This piece joins and carries everything in a 57 g toy quadcopter, and the toy stands on it; 200,000 are needed a year. From the floor (z = 0) and the central axis, it holds four motors, 7.0 mm across and 16 mm long, upright at 44.5 mm radius on x and y with their tops at z = 32, under 44 mm propellers whose blades come down to z = 33.5, and leads their wires from the cans' undersides to pads 12 mm from the axis on a circuit board whose top is at z = 23.25, held at (11.2, -11.2), (-11.2, 11.2) and (0, 4.2). A foam body stands on it at z = 25.7, two 2.8 mm posts come down to that height at (9, 9) and (-9, -9), a belly plate is held at (15.9, 9) and (-15.9, -9) with its top at z = 8.5 and presses a foam belly, 41.1 mm (x) by 44.5 mm (y) inside at its top, up against the piece at z = 25, and the worst load is a 10 cm drop on one corner.

The piece must be light yet keep four motors upright after a drop. I mould it in PP, which fills 0.7 mm walls, and get the stiffness from depth. Two channels 4 mm wide cross at the centre. They are 7 mm deep out to 20 mm from the axis, then slope down to 3.5 mm, since a landing bends them most at the root. A keel under each outer arm runs on down the leg. Braces of 0.7 x 2 mm tie leg to leg, because open channels twist easily.

Each leg is also the motor's cup. Four ribs grip the can at 6.8 mm over its lowest 5.5 mm, and it stands on ledges at z = 16. The wires turn under the can, climb a channel on the leg's inner side and drop through a window in the arm. The arched slots are open at the foot, so the mould's steel rises through them and no side core is needed. Bosses reach down to the board and to the belly plate. One stands under an arm, and ribs tie the others to the arms.

The part in FreeCAD (millimetres):

```python
"""Frame."""

import math

import FreeCAD as App
import Part
from FreeCAD import Vector

PP_WALL = 0.7
DRAFT = 0.6
ROTOR_R = 44.5
ROTOR_ANGLES = {"right": 0, "rear": 90, "left": 180, "front": 270}
CLOCKWISE = ("rear", "front")
MARK_D, MARK_HIGH = 1.2, 0.3  # pips on each clockwise propeller and on its arm
HUB_SIDE = 40.6
HUB_CORNER = 9.0
MOTOR_D, MOTOR_L, MOTOR_TOP = 7.0, 16.0, 32.0
MOTOR_BOTTOM = MOTOR_TOP - MOTOR_L
DECK_Z = 25.0
DECK_TOP = DECK_Z + PP_WALL
FRAME_TOP = 28.5
DECK_HOLE, DECK_HOLE_CORNER, DECK_TABS = 37.0, 7.5, (42.6, 46.0)  # the belly is pressed up against four tabs
ARM_WIDE, ARM_WALL, ARM_TOP, ARM_ROOT = 4.0, 0.8, 32.0, 20.0  # the arms are deepest out to ARM_ROOT
BRACE_HIGH, TIE_HIGH, TIE_AT = 2.0, 2.6, 16.0
SWITCH_TIE = 1.2  # thickness of the two ribs at the boss beside the switch
LEG_R = 5.4
CHANNEL_REACH, CHANNEL_WIDE = 7.3, 4.2
SLOT_HIGH, SLOT_FOOT, SLOT_HEAD = 8.0, 4.2, 3.2
FIN = ((8.6, 1.2), (10.0, 1.2), (11.2, 2.6))  # height and how far the outer fin stands out
FIN_THICK = 0.7
KEEL = ((10.5, 0.0), (11.5, 1.5), (20.5, 1.5), (22.0, 4.0), (22.5, 11.5))  # height and how far the inner fin stands out
CUP_TOP, CUP_SLOPE = 22.5, (-3.5, 1.0)  # the cup's rim falls from the arm to its outer side between these
RIB_ROOT, LEDGE_R, MOTOR_GRIP, GRIP_LONG = 1.05, 3.1, 0.2, 5.5  # the grip is twice the moulding's tolerance
NUB_D, NUB_HIGH = 1.6, 1.2
BOSS_D, PILOT_D, PILOT_DEEP, SCREW_CLEAR = 2.8, 1.1, 5.0, 1.6
LUG_D = 4.8
WIRE_WINDOW = (11.2, 14.4)  # from and to along the arm
PLUG_BODY = (6.2, 4.2, 5.0)
SOCKET_BASE = (7.6, 4.0, 2.5)
PACK_Z = 4.5
CELL = (25.0, 37.0, 8.0)
CELL_PLAY, SWELLING = 0.5, 1.0
TRAY_ROOM = (CELL[0] + 2 * CELL_PLAY, CELL[1] + 2 * CELL_PLAY, CELL[2] + SWELLING)
TRAY_FLOOR = PACK_Z + PP_WALL
TRAY_TOP = TRAY_FLOOR + TRAY_ROOM[2]
LID_THICK = 0.75
PACK_TOP = TRAY_TOP + LID_THICK
FLIGHT_THICK = 0.8
FLIGHT_Z = PACK_TOP + SOCKET_BASE[2] + PLUG_BODY[2]
FLIGHT_TOP = FLIGHT_Z + FLIGHT_THICK
CORNER_SCREWS, PLUG_SCREW = ((11.2, -11.2), (-11.2, 11.2)), (0.0, 4.2)  # the third takes the push and pull of the pack
FLIGHT_SCREWS = (*CORNER_SCREWS, PLUG_SCREW)
FAR_SCREW, SWITCH_SCREW = CORNER_SCREWS
PLATE_Z = 7.5
PLATE_THICK = 1.0
PLATE_TOP = PLATE_Z + PLATE_THICK
VENT_FROM = 6.0
BELLY_SCREWS = ((15.9, 9.0), (-15.9, -9.0))
POST_R = 12.7
POST_XY = round(POST_R / math.sqrt(2), 1)
CARRIER_POSTS = ((POST_XY, POST_XY), (-POST_XY, -POST_XY))


def lean(high, angle=DRAFT):
    """How far a drafted wall leans over that height."""
    return high * math.tan(math.radians(angle))


def turned(shape, angle):
    return shape.rotated(Vector(0, 0, 0), Vector(0, 0, 1), angle)


def drafted_box(x_from, x_to, wide, z, high, taper=-DRAFT):
    """A box astride the X axis with leaning walls; it widens upward if the taper is negative."""
    out = lean(high, -taper)
    box = Part.makeWedge(
        x_from, 0, -wide / 2, -wide / 2 - out, x_from - out,
        x_to, high, wide / 2, wide / 2 + out, x_to + out,
    )
    box.rotate(Vector(0, 0, 0), Vector(1, 0, 0), 90)
    box.translate(Vector(0, 0, z))
    return box


def side_prism(points, reach):
    """An outline of x, z points, extruded that far to both sides of the XZ plane."""
    corners = [Vector(x, -reach, z) for x, z in points]
    return Part.Face(Part.makePolygon(corners + corners[:1])).extrude(Vector(0, 2 * reach, 0))


def rounded_plate(long, wide, corner):
    """A plate of the deck, centred on the Z axis."""
    plate = Part.makeBox(long, wide, PP_WALL, Vector(-long / 2, -wide / 2, DECK_Z))
    return plate.makeFillet(corner, [e for e in plate.Edges if e.BoundBox.ZLength > PP_WALL / 2])


def leg_body(inset, bottom, top):
    """Motor cup with its wire channel, between two heights; the inset is that at the foot."""
    low, high = lean(bottom) - inset, top - bottom
    cup = Part.makeCone(LEG_R + low, LEG_R + lean(top) - inset, high, Vector(0, 0, bottom))
    channel = drafted_box(-CHANNEL_REACH - low, 0, CHANNEL_WIDE + 2 * low, bottom, high)
    return cup.fuse(channel).removeSplitter()


def leg_slots():
    spring = SLOT_HIGH - SLOT_HEAD / 2
    left, right = Vector(0, -SLOT_HEAD / 2, spring), Vector(0, SLOT_HEAD / 2, spring)
    sides = Part.makePolygon([left, Vector(0, -SLOT_FOOT / 2, 0), Vector(0, SLOT_FOOT / 2, 0), right])
    head = Part.Arc(right, Vector(0, 0, SLOT_HIGH), left).toShape()
    slot = Part.Face(Part.Wire(sides.Edges + [head])).extrude(Vector(LEG_R + 1, 0, 0))
    return [turned(slot, angle) for angle in (-90, 0, 90)]


def motor_ribs():
    """Four ribs grip the can, which stands on ledges on two of them."""
    seat_r = (MOTOR_D - MOTOR_GRIP) / 2
    foot = PP_WALL / 2
    rib = drafted_box(LEDGE_R - 0.15, LEG_R - 0.05, RIB_ROOT, foot, FRAME_TOP - foot, 0.5)
    outline = [(0, MOTOR_BOTTOM), (seat_r, MOTOR_BOTTOM), (seat_r, MOTOR_BOTTOM + GRIP_LONG), (seat_r + 0.2, CUP_TOP), (seat_r + 0.25, FRAME_TOP), (0, FRAME_TOP), (0, MOTOR_BOTTOM)]
    profile = Part.Face(Part.makePolygon([Vector(x, 0, z) for x, z in outline]))
    seat = profile.revolve(Vector(0, 0, 0), Vector(0, 0, 1), 360)
    deep = MOTOR_BOTTOM - foot
    below = Part.makeCone(seat_r - lean(deep, 0.5), seat_r, deep, Vector(0, 0, foot))
    ribs = [turned(rib, angle).cut([seat, below]) for angle in (45, 225)]
    return ribs + [turned(rib, angle).cut(seat) for angle in (135, 315)]


def leg_fin():
    """The stepped fin on a leg's outer side."""
    fin = drafted_box(0, LEG_R + FIN[-1][1], FIN_THICK, FIN[0][0], DECK_TOP - FIN[0][0])
    steps = [(LEG_R + out, z) for z, out in FIN] + [(2 * LEG_R, FIN[-1][0]), (2 * LEG_R, FIN[0][0])]
    return fin.cut(side_prism(steps, FIN_THICK))


def leg_keel():
    """The fin on a leg's inner side, which runs on under the arm and stiffens it."""
    keel = drafted_box(-CHANNEL_REACH - KEEL[-1][1], -CHANNEL_REACH + PP_WALL / 2, FIN_THICK, KEEL[0][0], DECK_Z - KEEL[0][0])
    steps = [(-CHANNEL_REACH - out, z) for z, out in KEEL] + [(-ROTOR_R, KEEL[-1][0]), (-ROTOR_R, KEEL[0][0])]
    return keel.cut(side_prism(steps, FIN_THICK))


def cup_relief():
    """What is cut from the top of a leg, on its outer side."""
    return side_prism([(CUP_SLOPE[0], FRAME_TOP), (CUP_SLOPE[1], CUP_TOP), (ROTOR_R, CUP_TOP), (ROTOR_R, FRAME_TOP)], 2 * LEG_R)


def leg():
    """One leg about its motor's axis; +X points outward."""
    out, high = lean(DECK_TOP), FRAME_TOP - DECK_TOP
    rim = Part.makeCylinder(LEG_R + out, high, Vector(0, 0, DECK_TOP))
    channel_rim = Part.makeBox(CHANNEL_REACH + out, CHANNEL_WIDE + 2 * out, high, Vector(-CHANNEL_REACH - out, -CHANNEL_WIDE / 2 - out, DECK_TOP))
    cup = leg_body(0, 0, DECK_TOP).fuse([rim, channel_rim, leg_fin(), leg_keel()])
    cup = cup.cut([leg_body(PP_WALL, PP_WALL, FRAME_TOP), *leg_slots()])
    # The floor stays whole where the slots meet it
    floor = leg_body(PP_WALL, 0, PP_WALL)
    nub = Part.makeCone(NUB_D / 2, NUB_D / 2 - 0.2, NUB_HIGH, Vector(0, 0, PP_WALL))
    cup = cup.fuse([floor, nub, *motor_ribs()])
    return cup.cut(cup_relief()).removeSplitter()


def tie_pair(x, y, wall):
    """Ends of the two ribs from the boss at x, y to the arms beside it; they end that far from the arms' middles."""
    return [((x, y), (math.copysign(TIE_AT, x), math.copysign(wall, y))), ((x, y), (math.copysign(wall, x), math.copysign(TIE_AT, y)))]


def ties():
    """Ends of the thin ribs that tie bosses and seats to the arms beside them."""
    ends, wall = [], (ARM_WIDE - ARM_WALL) / 2
    for x, y in (*CARRIER_POSTS, FAR_SCREW):
        ends += tie_pair(x, y, wall)
    return ends + [((x, y), (x, math.copysign(wall, y))) for x, y in BELLY_SCREWS]


def tie(start, end, thick, high):
    """A rib with round ends, standing on the deck's underside."""
    a, b = Vector(*start, DECK_Z), Vector(*end, DECK_Z)
    along = (b - a).normalize() * (thick / 2)
    side = Vector(-along.y, along.x, 0)
    outline = Part.Wire([
        Part.makeLine(a - side, b - side),
        Part.Arc(b - side, b + along, b + side).toShape(),
        Part.makeLine(b + side, a + side),
        Part.Arc(a + side, a - along, a - side).toShape(),
    ])
    return Part.Face(outline).extrude(Vector(0, 0, high))


def arms():
    """Two channels along X that carry the motor leads: deep at the root, where a landing bends them most."""
    end = ROTOR_R - CHANNEL_REACH + 0.3
    high = ARM_TOP - DECK_TOP
    pair = drafted_box(-end, end, ARM_WIDE, DECK_TOP, high, DRAFT)
    pair = pair.fuse(Part.makeBox(2 * end, ARM_WIDE, PP_WALL, Vector(-end, -ARM_WIDE / 2, DECK_Z)))
    pair = pair.cut(drafted_box(-ROTOR_R, ROTOR_R, ARM_WIDE - 2 * ARM_WALL, DECK_TOP, high))
    outline = [(-end, DECK_Z), (end, DECK_Z), (end, FRAME_TOP), (end - 1, FRAME_TOP), (ARM_ROOT, ARM_TOP), (-ARM_ROOT, ARM_TOP), (1 - end, FRAME_TOP), (-end, FRAME_TOP)]
    return pair.common(side_prism(outline, ARM_WIDE))


def make_frame():
    channel = ARM_WIDE - 2 * ARM_WALL
    quarters = (0, 90, 180, 270)
    solids, holes = [], []
    # Deck between the saucer's hub and the belly
    deck = rounded_plate(HUB_SIDE, HUB_SIDE, HUB_CORNER)
    deck = deck.fuse([rounded_plate(DECK_TABS[0], 2 * VENT_FROM, 0.5), rounded_plate(2 * VENT_FROM, DECK_TABS[1], 0.5)])
    deck = deck.cut(rounded_plate(DECK_HOLE, DECK_HOLE, DECK_HOLE_CORNER))
    for x, y in BELLY_SCREWS:
        solids.append(Part.makeCylinder(LUG_D / 2 + 0.3, PP_WALL, Vector(x, y, DECK_Z)))
    # The arms cross at the centre with their walls unbroken; ribs tie the bosses to them
    pair = arms()
    solids += [pair, turned(pair, 90)]
    for start, end in ties():
        solids.append(tie(start, end, PP_WALL, TIE_HIGH))
    # The boss beside the switch takes the push on the button: its ribs are thicker, and as high as the boss
    for start, end in tie_pair(*SWITCH_SCREW, ARM_WIDE / 2):
        solids.append(tie(start, end, SWITCH_TIE, FRAME_TOP - DECK_Z))
    for x, y in FLIGHT_SCREWS:
        solids.append(Part.makeCylinder(BOSS_D / 2 + lean(DECK_Z - FLIGHT_TOP), FRAME_TOP - DECK_Z, Vector(x, y, DECK_Z)))
    for x, y in CARRIER_POSTS:
        solids.append(Part.makeCylinder(LUG_D / 2, FRAME_TOP - DECK_Z, Vector(x, y, DECK_Z)))
    # Braces from leg to leg, without which the open arms would twist
    brace_long = ROTOR_R * math.sqrt(2) - 2 * LEG_R
    brace = Part.makeBox(PP_WALL, brace_long, BRACE_HIGH, Vector(ROTOR_R / math.sqrt(2) - PP_WALL / 2, -brace_long / 2, DECK_Z))
    solids += [turned(brace, 45 + angle) for angle in quarters]
    one_leg = leg().translated(Vector(ROTOR_R, 0, 0))
    solids += [turned(one_leg, angle) for angle in quarters]
    # Ways for the motor leads out of the legs and down to the board
    way_at = ROTOR_R - CHANNEL_REACH
    way = drafted_box(way_at - channel / 2, way_at + channel / 2, channel, DECK_TOP, FRAME_TOP - DECK_TOP)
    window = Part.makeBox(WIRE_WINDOW[1] - WIRE_WINDOW[0], channel, PP_WALL, Vector(WIRE_WINDOW[0], -channel / 2, DECK_Z))
    for angle in quarters:
        holes += [turned(way, angle), turned(window, angle)]
    # Bosses for the flight board and the belly plate
    for places, foot, deep in ((FLIGHT_SCREWS, FLIGHT_TOP, FRAME_TOP - FLIGHT_TOP), (BELLY_SCREWS, PLATE_TOP, PILOT_DEEP)):
        for x, y in places:
            solids.append(Part.makeCone(BOSS_D / 2, BOSS_D / 2 + lean(DECK_Z - foot), DECK_Z - foot, Vector(x, y, foot)))
            holes.append(Part.makeCone(PILOT_D / 2 + 0.05, PILOT_D / 2 - 0.05, deep, Vector(x, y, foot)))
    # Seats of the carrier's posts
    for x, y in CARRIER_POSTS:
        holes.append(Part.makeCone(BOSS_D / 2 + 0.1, BOSS_D / 2 + 0.3, FRAME_TOP - DECK_TOP, Vector(x, y, DECK_TOP)))
        holes.append(Part.makeCylinder(SCREW_CLEAR / 2, PP_WALL, Vector(x, y, DECK_Z)))
    # Two pips under each arm that takes a clockwise propeller
    for name in CLOCKWISE:
        for side in (1, -1):
            pip = Part.makeCylinder(MARK_D / 2, MARK_HIGH, Vector(ROTOR_R - CHANNEL_REACH - 4 * MARK_D, side * MARK_D, DECK_Z - MARK_HIGH))
            solids.append(turned(pip, ROTOR_ANGLES[name]))
    return deck.fuse(solids).removeSplitter().cut(holes).removeSplitter()


result = make_frame()
Part.show(result)
```
